On a clamp whose M8 spindle slides between the two plates of its arm, this part lies on the arm's top edges under the spindle's nut, and tightening that nut locks the spindle's reach. Taking the spindle's axis as datum, each plate runs from 4.17 to 6.83 mm either side, the nut is 13 mm across flats, and at 8 Nm it pulls with about 8 / (0.2 × 0.008) = 5 kN. Once loosened, the part must slide along the arm with the spindle but not turn round or leave the arm, whose tips are bent out to 9.1 mm from the mid-plane; the yearly need is 100,000, for indoor use with chips and oil mist.

This is a washer that has to bridge a gap, stay square to the arm and stop at its end. A channel pressed from soft 1.52 mm DC01 strip does all three, and a progressive die makes it at 100,000 a year.

The strip can be thin because the nut reaches past the gap: 6.5 − 4.17 = 2.3 mm of each arm edge lies under its flats. The 5 kN therefore goes nearly straight down into the plates and hardly bends the sheet.

The two lips hang 3.5 mm down beside the arm. They stand 15.36 mm apart inside, 0.85 mm clear of each plate, so that the 0.8 mm inside bends do not ride on the arm's edges. They keep the saddle from turning, and they run against the bent tips before it can slide off.

The saddle is 18 mm long. Its 8.4 mm hole passes the M8 thread freely, and the lips' lower corners are rounded 2.6 mm.

CAD program (CadQuery, mm):

```python
"""Upper saddle."""

import cadquery as cq

SADDLE_T, SADDLE_R, SADDLE_L, SADDLE_H, LIP_R = 1.52, 0.8, 18, 5, 2.6
SADDLE_HALF = 9.2
SADDLE_HOLE = 8.4

hole_d = SADDLE_HOLE

base = cq.Workplane("XY", origin=(0, 0, SADDLE_T - SADDLE_H))

inside = (
    base.box(SADDLE_L, 2 * (SADDLE_HALF - SADDLE_T), SADDLE_H - SADDLE_T, centered=(True, True, False))
    .edges("|X and >Z")
    .fillet(SADDLE_R)
)

result = (
    base.box(SADDLE_L, 2 * SADDLE_HALF, SADDLE_H, centered=(True, True, False))
    .edges("|X and >Z")
    .fillet(SADDLE_R + SADDLE_T)
    .cut(inside)
    .edges("|Y and <Z")
    .fillet(LIP_R)
    .faces(">Z")
    .workplane(origin=(0, 0, 0))
    .hole(hole_d)
)
```
